- Design the blank (outline, cut-outs and holes) of a circuit board that carries a 2.5-inch drive in a PCIe x4 slot.
- Datum, mm: x from the edge facing the chassis bracket, y from the finger tips.
- Slot: 1.57 thick; fingers x 45 to 79.3; key 1.9 wide and 8.4 deep at x 57.15; body above y 12.75. Must not enter a PCI slot.
- Bracket: M3 screws at x 3.4, y 7.86 and 64.36; they locate the key within 0.25.
- Drive: 69.85 x 100.45, 200 g, 25 W, air-cooled. Plug end x 50.1, centre line y 60.9. M3 holes 14 and 90.6 from the plug end, 61.72 apart. It bottoms in its connector before it is fixed.
- Connector: 1.5 pegs at x 45.7, y 46.9 and 84.5; solder legs, 1.1 wide, at x 45.7, y 43.7 and 87.7.
- Pins, 0.64 square at 2.54 pitch along x: two centred on (17, 88.4), three on (82.6, 20.2).
- 20,000 a year.

Since the drive rests on this board, the body is 152 x 83 mm and runs just past the drive's far end at x 150.55. It is four-layer FR4, drilled, plated and routed, with 0.5 mm inside corners for the cutter.

The drive bottoms first, so its screws need freedom lengthwise: 6 x 3.4 mm slots give M3 1.5 mm each way. The bracket holes do the opposite. At 3.18 mm they allow 0.09 mm, which keeps the key in place.

A 54.5 x 41 mm window between the slots bares the drive's underside to the air.

Below the body, a foot at the bracket end carries the lower screw, and an 8 mm tab beside the fingers blocks PCI slots. The finger edge is bevelled at 20° to 0.62 mm, to lead into the slot's springs. If the slot alone held the drive, 2 N x 52.5 mm would bend the 32.4 mm left beside the key at 8 MPa, which is low for this laminate.

CAD program (CadQuery, mm):

```python
"""Board."""

from math import radians, tan
import cadquery as cq

TAB_X = (40.5, 97)
TAB_HOLE_Y = 5.3
BOARD_L, BOARD_W, BOARD_T = 152, 83, 1.57
BOARD_GAP, SEAT_TO_TIPS = 1.9, 104.86  # from the bracket's outer face and from the flange's seat
BODY_Y, FOOT_Y, FOOT_L, ROUTER_R = 12.75, 4.5, 14.3, 0.5
KEY_X, KEY_W, KEY_DEPTH = 57.15, 1.9, 8.4
FINGERS_FROM, FINGERS_TO, FINGER_CHAMFER = KEY_X - 12.15, KEY_X + 22.15, 0.5
BEVEL_DEPTH, BEVEL_ANGLE = 1.3, 20
BLOCK_W, BLOCK_GAP = 8, 3.65  # tab that keeps the card out of a PCI slot
SCREW_HOLE = 3.18  # the PCIe size, close enough on the screws to locate the key
SCREW_AT = [(TAB_HOLE_Y - BOARD_GAP, SEAT_TO_TIPS - x) for x in TAB_X]
DRIVE_X = 50.1
DRIVE_Y = 60.9
DRIVE_HOLE_X, DRIVE_HOLES, DRIVE_SLOT = 14, (76.6, 61.72), (6, 3.4)
SLOT_AT = [(DRIVE_X + DRIVE_HOLE_X + x, DRIVE_Y + side * DRIVE_HOLES[1] / 2) for x in (0, DRIVE_HOLES[0]) for side in (-1, 1)]
WINDOW_X, WINDOW = 77.5, (54.5, 41)
SOCKET_AT = (DRIVE_X, DRIVE_Y + 4.8)
PEG_X = -4.4
PEG_Y = 18.8
PEG_HOLE = 1.6
HOLD_Y = 22
LEG_X = -4.4
LEG_HOLE = 1.2
HEADER_AT, JUMPER_AT = (17, 88.4), (82.6, 20.2)
PIN_PITCH = 2.54
PIN_HOLE = 1

block = FINGERS_FROM - BLOCK_GAP
board = (
    cq.Workplane("XY")
    .polyline([(0, FOOT_Y), (FOOT_L, FOOT_Y), (FOOT_L, BODY_Y), (block - BLOCK_W, BODY_Y),
               (block - BLOCK_W, FOOT_Y), (FINGERS_FROM, FOOT_Y), (FINGERS_FROM, 0), (FINGERS_TO, 0),
               (FINGERS_TO, BODY_Y), (BOARD_L, BODY_Y), (BOARD_L, BODY_Y + BOARD_W), (0, BODY_Y + BOARD_W)])
    .close()
    .extrude(BOARD_T)
)

# inner corners left by the router
board = (
    board.edges("|Z")
    .edges(cq.selectors.BoxSelector((FOOT_L - 1, BODY_Y - 1, -1), (FINGERS_TO + 1, BODY_Y + 1, BOARD_T + 1)))
    .fillet(ROUTER_R)
)

for x, width, depth in ((KEY_X, KEY_W, KEY_DEPTH), (block + BLOCK_GAP / 2, BLOCK_GAP, BODY_Y)):
    board = board.cut(cq.Workplane("XY", origin=(x, 0, 0)).slot2D(2 * depth, width, 90).extrude(BOARD_T))
board = board.edges("|Z and <Y").chamfer(FINGER_CHAMFER)

window = (
    cq.Workplane("XY", origin=(WINDOW_X + WINDOW[0] / 2, DRIVE_Y, 0))
    .rect(*WINDOW)
    .extrude(BOARD_T)
    .edges("|Z")
    .fillet(ROUTER_R)
)
slots = cq.Workplane("XY").pushPoints(SLOT_AT).slot2D(*DRIVE_SLOT).extrude(BOARD_T)
board = board.cut(window).cut(slots)

# bevels on both sides of the fingers' tips
rise = BEVEL_DEPTH * tan(radians(BEVEL_ANGLE))
bevels = (
    cq.Workplane("YZ")
    .polyline([(0, 0), (BEVEL_DEPTH, 0), (0, rise)])
    .close()
    .polyline([(0, BOARD_T), (0, BOARD_T - rise), (BEVEL_DEPTH, BOARD_T)])
    .close()
    .extrude(FINGERS_TO)
)
board = board.cut(bevels)

board = board.faces(">Z").workplane(origin=(0, 0, 0)).pushPoints(SCREW_AT).hole(SCREW_HOLE)
for (x, y), pins in ((HEADER_AT, 2), (JUMPER_AT, 3)):
    board = board.faces(">Z").workplane(origin=(x, y, 0)).rarray(PIN_PITCH, PIN_PITCH, pins, 1).hole(PIN_HOLE)
for x, y, d in ((PEG_X, PEG_Y, PEG_HOLE), (LEG_X, HOLD_Y, LEG_HOLE)):
    board = board.faces(">Z").workplane(origin=(*SOCKET_AT, 0)).pushPoints([(x, y), (x, -y)]).hole(d)

result = board
```
